If power fails, a firefighter must still be able to turn the water cannon by hand with an ordinary spanner, wearing gloves. Design the piece that the spanner grips.

It goes on the free end of a stainless worm shaft. The shaft is 10 mm in diameter, with one flat 4 mm from its axis. Measured along the shaft, the housing ends at 40, with a recess 28 across round the shaft whose floor is at 38; the flat starts at 39 and the shaft ends at 55. The piece turns with the shaft whenever the motor runs, so it must not touch the housing.

Turning against a full jet takes about 2 Nm. The place is open to spray, and the piece must come off to change the shaft seal. Two cannon axes have one each, so 40 a year.

Hexagon bar already has the shape that a spanner needs, so the piece is sawn from 19 mm brass bar, reamed and tapped. Brass does not rust fast to the stainless shaft and needs no coating.

It is 16 long and covers the shaft from 39 to 55. Its first 1 mm stands in the housing's recess, 1 mm off the floor and 3 mm clear round the corners; the other 15 give the spanner a full grip.

The bore is 10.1. An M4 thread through one side, at half length, takes a set screw that presses on the shaft's flat. The wall there is 4.45, about six turns of thread.

The screw's flat tip is 2.5 across and resists turning over a radius of about 1.25 mm, so 2 Nm puts 1.6 kN on it. Loosening that one screw frees the piece for a seal change.

The part in CadQuery (millimetres):

```python
"""Override hexagon; z = 0 on its end toward the housing, at 39 along the shaft."""

from math import cos, radians
import cadquery as cq

worm_end_d = 10
hex_af, hex_l = 19, 16

result = (
    cq.Workplane("XY")
    .polygon(6, hex_af / cos(radians(30)))
    .circle((worm_end_d + 0.1) / 2)
    .extrude(hex_l)
    .copyWorkplane(cq.Workplane("XZ", origin=(0, hex_af / 2, hex_l / 2)))
    .circle(4 / 2)
    .cutBlind(hex_af / 2)
)
```
